We need the base frame of a build-it-yourself toy car. Three identical ones sit in a row at 48 mm pitch with an 8 mm beam between them, so each is 40 mm long.

Origin at the frame's centre, x along the car, z up. Upright pins pass at x ±16, y ±24 (gearmotors below, beams above) and at x ±16, y ±8. Level pins enter both end faces at mid height, at y 0 and ±16. Children also want level holes in the flanks, at x 0 and ±8. Every pin is 4.76 mm thick and grips an 8 mm wall. Its collar, 6 mm across, stands 0.7 mm into the wall, and its 5.2 mm snap lip opens 7 mm in.

The wheels' inner faces are at y ±34. A gearmotor pulls each of its two pins with up to 10 N. Indoor use, rebuilt often, 60,000 a year.

The pins fix an 8 mm thick ring of 40 x 56 mm. Its bars are 8 mm wide round an opening of 24 x 40, which leaves the middle free.

ABS, injection moulded: it is tough, and holds size well enough for snap fits. The mould parts at mid height and forms the eight upright holes. A slide on each of the four sides forms the twelve level ones. All holes are 4.8 mm.

The flank holes fall short on the two outer frames, which stand beside the wheels. A pin's other half stands 8 mm out of the flank, to y ±36, which is 2 mm past the wheels' inner faces. With the wheels on, children can build only on the middle frame's flanks, and the building instructions must say so.

Collars and lips need 6.2 mm counterbores, 0.8 deep. A slide from outside can't form one on the inner face, so grooves 0.8 deep run down the inside of the bars there. They open towards both mould halves.

Solid bars would sink between the holes. Pockets therefore core them out: from above and below on the long sides, round the barrels of the level holes, and from outside on the short sides, 2.8 mm deep.

CAD program (build123d, mm):

```python
"""Frame."""

import math
from functools import cache
from build123d import *

CUT = Mode.SUBTRACT
DRAFT = 0.6
TAPER = math.tan(math.radians(DRAFT))
GRID, HALF = 8, 4
HOLE_D, CBORE_D, CBORE_H, LEAD_IN = 4.8, 6.2, 0.8, 0.25
BEAM_W, BEAM_WALL, RING_D, POCKET_H = 7.8, 1, 7.7, 2.8
FRAME_X, FRAME_Y = 2 * GRID, 3 * GRID  # corner holes
BARREL_D = 6.8


def turned(points):
    """A profile of (radius, z) points, to be revolved about z."""
    with BuildSketch(Plane.XZ) as profile:
        with BuildLine():
            Polyline(points, close=True)
        make_face()
    return profile.sketch


def drafted(outline, start, end):
    """The outline's faces, extruded from z = start to z = end and narrowing by the mould's draft."""
    way, prisms = math.copysign(1, end - start), []
    for face in outline.faces():
        with BuildPart() as prism:
            extrude(Pos(0, 0, start) * face, abs(end - start), dir=(0, 0, way))
            draft(prism.faces().filter_by(Axis.Z, reverse=True), Plane((0, 0, start), z_dir=(0, 0, way)), DRAFT)
        prisms.append(prism.part)
    return prisms


def slab(outline):
    """One grid thick, with draft both ways from the parting in its middle."""
    return drafted(outline, 0, HALF) + drafted(outline, 0, -HALF)


def hole_outline(waist):
    """A pin hole from its narrowest place, at z = waist, out to its counterbore at z = HALF."""
    neck = HALF - CBORE_H
    return [(HOLE_D / 2, waist), (HOLE_D / 2 + (neck - LEAD_IN - waist) * TAPER, neck - LEAD_IN), (HOLE_D / 2 + 0.12, neck),
            (CBORE_D / 2, neck), (CBORE_D / 2 + CBORE_H * TAPER, HALF), (0, HALF)]


@cache
def pin_hole():
    """The room of a pin hole through one grid of wall, along z, with a counterbore at each end."""
    with BuildPart() as hole:
        revolve(turned([(r, -z) for r, z in hole_outline(0)[:0:-1]] + hole_outline(0)), Axis.Z)
    return hole.part


@cache
def side_hole():
    """A pin hole that one slide forms from +z; a groove takes the place of its far counterbore."""
    with BuildPart() as hole:
        revolve(turned([(0, 0.4 - HALF), *hole_outline(0.4 - HALF)]), Axis.Z)
    return hole.part


@cache
def web_pocket():
    """The two three-cornered rooms that core a beam out between two holes, down from z = HALF."""
    with BuildPart() as pocket:
        with BuildSketch(mode=Mode.PRIVATE) as outline:
            Rectangle(GRID, BEAM_W - 2 * BEAM_WALL)
            with GridLocations(GRID, 0, 2, 1):
                Circle(RING_D / 2, mode=CUT)
            Rectangle(GRID, 2.8, mode=CUT)
            fillet(outline.vertices(), 0.25)
        add(drafted(outline.sketch, HALF, HALF - POCKET_H))
    return pocket.part


@cache
def frame_side_rooms():
    """The rooms that open to the frame's +x side and to its +y side."""
    with BuildPart() as long_side:
        with Locations(Plane.YZ.offset(FRAME_X)), GridLocations(2 * GRID, 0, 3, 1):
            add(side_hole())
    with BuildSketch() as ends:  # pockets between the outer side holes and the corners
        Rectangle(2 * FRAME_X - HOLE_D - 2 * BEAM_WALL, BEAM_W - 2 * BEAM_WALL)
        SlotCenterToCenter(2 * GRID, RING_D, mode=CUT)
        fillet(ends.vertices(), 0.25)
    crescents = drafted(ends.sketch, HALF, HALF - POCKET_H)
    with BuildPart() as short_side:
        with Locations(Location((0, FRAME_Y, 0), (-90, 0, 0))):
            with GridLocations(GRID, 0, 3, 1):
                add(side_hole())
            with GridLocations(GRID, 0, 2, 1):
                add(web_pocket())
            add(crescents)
    return long_side.part, short_side.part


@cache
def barrel_pocket():
    """The room above the barrel of a side hole in the frame's long side."""
    with BuildPart() as pocket:
        with BuildSketch(mode=Mode.PRIVATE) as outline:
            Rectangle(GRID - 2 * (CBORE_H + BEAM_WALL), 2 * GRID - RING_D)
        add(drafted(outline.sketch, HALF, BEAM_WALL))
        Cylinder(BARREL_D / 2, GRID, rotation=(0, 90, 0), mode=CUT)
    return pocket.part


@cache
def make_frame():
    with BuildPart() as frame:
        with BuildSketch(mode=Mode.PRIVATE) as outline:
            RectangleRounded(2 * FRAME_X + GRID, 2 * FRAME_Y + GRID, HALF)
            Rectangle(2 * FRAME_X - GRID, 2 * FRAME_Y - GRID, mode=CUT)
            with GridLocations(0, 2 * GRID, 1, 3):  # grooves inside take the place of counterbores
                Rectangle(2 * (FRAME_X - HALF + CBORE_H), CBORE_D + 0.2, mode=CUT)
            Rectangle(2 * GRID + CBORE_D + 0.2, 2 * (FRAME_Y - HALF + CBORE_H), mode=CUT)
        add(slab(outline.sketch))
        with GridLocations(2 * FRAME_X, 2 * GRID, 2, 4):
            add(pin_hole(), mode=CUT)
        with PolarLocations(0, 2):
            add(frame_side_rooms(), mode=CUT)
        with GridLocations(2 * FRAME_X, 2 * GRID, 2, 3), Locations(Rot(0, 0, 0), Rot(180, 0, 0)):
            add(barrel_pocket(), mode=CUT)
    return frame.part


result = make_frame()
```
